Background: a steel lid closes the cable room in the cast foot of a grinding robot. Something must keep dust and damp from creeping in round its edge.

Requirements:
- It lies on a machined land between Ø332 and Ø364, at the bottom of a rebate 7 mm deep.
- The lid is a disc of Ø362, 1.9 mm thick. Six M5 screws on Ø348, evenly spaced, pull it up; their heads are 2.75 mm high and must stay clear of the floor.
- Cables lie just inside the opening, so nothing may hang into it.
- It must survive oil, abrasive dust and -20 to 80 °C, and several removals of the lid.
- Yearly need: 200.

The ring is of soft closed-cell nitrile sponge. Nitrile stands the oil and the temperature, and a flat ring can be cut from sheet without a mould.

The sheet is 3 mm thick and is squeezed to 2 mm at the screws, 33%. With lid and heads that fills 6.65 of the 7 mm, so the screws stay off the floor.

A ring of solid nitrile, 1.2 mm thick and squeezed to 1 mm, wouldn't seal midway between the screws, which stand 182 mm apart. Solid nitrile (about 5 N/mm²) needs 0.85 N/mm² for that 17%, or 11.5 N on each millimetre of the band; a 30 mm wide strip of the lid, clamped at two screws, would bow by 9 mm under that, and there is only 0.2 mm of squeeze to lose. The sponge takes about 0.05 N/mm², so the same strip bows by 0.5 mm and half of the squeeze is left midway. The sponge pushes back with only about 120 N a screw, and a tightened M5 would crush it flat. So a steel sleeve, 2 mm long, 5.5 mm inside and 8 mm outside, stands round each screw as a stop, in an 8 mm hole in the ring. Six sleeves are bought with each ring, 1200 a year.

The band runs from Ø334 to Ø361. It stops 1 mm short of the opening, where it could otherwise hang among the cables, and 1.5 mm short of the rebate's wall, which leaves it room to spread. Solid rubber squeezed by 17% would spread by about 1.35 mm at each edge, and so 0.35 mm into the opening; the sponge closes its own cells instead, and hardly spreads. The six 8 mm holes for the sleeves sit near its middle, with at least 2.5 mm of sponge on either side. The screws thus hold the ring in place, and no leak path opens past them.

The part in FreeCAD (millimetres):

```python
"""Bottom gasket, of soft closed-cell nitrile sponge."""

import math
import FreeCAD as App
import Part
from FreeCAD import Vector

GASKET_FREE = 3  # free thickness
SLEEVE_D = 8  # a steel sleeve round each screw, as long as the fitted thickness, stops the squeeze


def polar(radius, angle):
    return Vector(radius * math.cos(math.radians(angle)), radius * math.sin(math.radians(angle)), 0)


def ring(circle, count, start=0):
    return [polar(circle / 2, start + 360 * k / count) for k in range(count)]


DRUM_D = 346
DRUM_WALL = 7
BOTTOM_D = 364
BOTTOM_SCREWS = ring(348, 6, 30)
DRUM_ROOM_D = DRUM_D - 2 * DRUM_WALL

outside = Part.makeCylinder(BOTTOM_D / 2 - 1.5, GASKET_FREE)
inside = Part.makeCylinder(DRUM_ROOM_D / 2 + 1, GASKET_FREE)
holes = [Part.makeCylinder(SLEEVE_D / 2, GASKET_FREE, p) for p in BOTTOM_SCREWS]

result = outside.cut([inside, *holes])
Part.show(result)
```
